Two arms reach back from a trailer's cross beam to carry the wheel axle, 40 a year. Taking the beam's rear face as datum, the axle lies 130 mm behind it, in a bearing block that hangs under the arm on two M5 screws at 109 and 151 mm. The block's foot ends 157 mm back and its top is 30 mm below the top of the beam, which is 50 mm tall. Each screw has a 10 mm steel sleeve, fitted from below. The trailer stands 3 degrees nose down, outdoors in the wet, and a bump can push one block up with 330 N.

The arm is a cantilever, so its root decides. In 30 mm square S235 tube with a 1.2 mm wall, 330 N x 130 mm = 43 N m gives 35 MPa at the weld. The tube's height fills the space between the beam's top and the block exactly.

At 167 mm it extends 10 mm past the block's foot, so the foot has full support. The rear end stays open, as sawn. Because the trailer leans forward, water runs to the closed end, where a 6 mm hole in the floor, 7 mm from the beam, drains it. The stress there is still only about 38 MPa.

The top wall has 5.5 mm holes for the screws and the floor 10.2 mm holes for the sleeves, which bear under the top wall and keep it from being crushed. Both pairs are drilled after welding, so that the two arms' bearings line up.

The model, in FreeCAD:

```python
"""Trailer arm. Open behind; it drains at its low end, by the cross beam.

The origin is the tube's middle, x forward and z up. The beam's rear face is at x = 83.5, and AXLE_X is measured from that face.
"""

import FreeCAD as App
import Part
from FreeCAD import Vector

SQUARE = 30
TUBE_WALL = 1.2
TUBE_R = 2
CLEAR = {2: 2.4, 3: 3.4, 4: 4.5, 5: 5.5, 6: 6.6}  # clearance holes by screw size
CRUSH_D = 10  # sleeves that keep a bolt from crushing its tube
CRUSH_HOLE = CRUSH_D + 0.2
DRAIN_D, DRAIN_IN = 6, 7  # in the floor, this far from the welded end
BLOCK_BOLTS = 42
ARM_L = 167
AXLE_X = -130


def rounded_bar(w, h, length, corner):
    """Solid bar along x, about its middle, with its long edges rounded."""
    bar = Part.makeBox(length, w, h, Vector(-length / 2, -w / 2, -h / 2))
    long_edges = [e for e in bar.Edges if e.BoundBox.XLength > length / 2]
    return bar.makeFillet(corner, long_edges)


def tube(w, h, wall, length, corner=TUBE_R):
    """Rectangular tube along x, about its middle."""
    outer = rounded_bar(w, h, length, corner)
    inner = rounded_bar(w - 2 * wall, h - 2 * wall, length, corner - wall)
    return outer.cut(inner)


ARM_HOLES = [AXLE_X + ARM_L / 2 + s * BLOCK_BOLTS / 2 for s in (-1, 1)]
ARM_DRAIN = ARM_L / 2 - DRAIN_IN

arm = tube(SQUARE, SQUARE, TUBE_WALL, ARM_L)
for x in ARM_HOLES:
    arm = arm.cut(Part.makeCylinder(CLEAR[5] / 2, 2 * SQUARE, Vector(x, 0, -SQUARE)))
    arm = arm.cut(Part.makeCylinder(CRUSH_HOLE / 2, SQUARE, Vector(x, 0, -SQUARE)))
arm = arm.cut(Part.makeCylinder(DRAIN_D / 2, 4 * TUBE_WALL, Vector(ARM_DRAIN, 0, -SQUARE / 2 - 2 * TUBE_WALL)))

result = arm
Part.show(result)
```
